Ahead of the laser heads on a weeding robot hang a row of lamps and the cameras that see the weeds first. Four arms under the head platform carry them, which makes 80 a year.

Datum: the front one of two 6.6 mm holes in the 6 mm platform, y forward. The other hole is at y = -55, and the platform ends at y = +55. M6 screws come from above. Nuts would fit below, but would have to be held with a spanner between the laser heads.

Two 12 mm square steel rods hang from each arm at y = 115 and 190, and bring 2.3 kg of lamps and frame. The camera weighs 190 g; its M5 screws are at y = 284 and 308 and come from above. An 8 mm cable passes 30 mm beside the arm's centre line. Jolts reach 5 g, and the camera must keep its aim.

The arm is a cantilever from its front screw. The lamps, the camera and the arm's own weight give about 4.9 N m there, or 25 N m at 5 g. A strip 40 mm wide and 6 mm thick, less the screw hole, has 204 mm³ and sees 121 MPa. At 4 mm it would see about 255 MPa, above the yield of S235.

S235 flat plate also welds to the steel rods. It is laser cut, 396 mm long, with corners rounded to 6 mm so that they don't snag cables. Its half width of 20 mm clears the cable beside it.

Two M6 threads are tapped straight into the plate, six turns each, so no nuts are needed. The camera gets two 5.5 mm clearance holes near the front end.

The model, in OpenSCAD:

```openscad
// Camera arm. y runs backward here, and the brief's datum hole is at y = -1025. z = 0 is the top face, which lies against the platform.

$fn = 96;

arm_y = [-1346, -950];
arm_w = 40;
arm_t = 6;
arm_r = 6;
arm_screw_d = 6;
arm_screw_ys = [-1025, -970];
camera_y = -1321;
camera_pitch = 24;
camera_screw_d = 5.5;
eps = 0.1;

// A rectangle that spans x and y, with all corners rounded to radius.
module rounded(x, y, radius) {
    translate([x[0] + radius, y[0] + radius])
        offset(r = radius)
            square([x[1] - x[0] - 2 * radius, y[1] - y[0] - 2 * radius]);
}

module holes(d, ys) {
    for (y = ys)
        translate([0, y, -arm_t - eps])
            cylinder(d = d, h = arm_t + 2 * eps);
}

module camera_arm() {
    difference() {
        translate([0, 0, -arm_t])
            linear_extrude(height = arm_t)
                rounded([-arm_w / 2, arm_w / 2], arm_y, arm_r);
        holes(arm_screw_d, arm_screw_ys);
        holes(camera_screw_d, [camera_y - camera_pitch / 2, camera_y + camera_pitch / 2]);
    }
}

camera_arm();
```
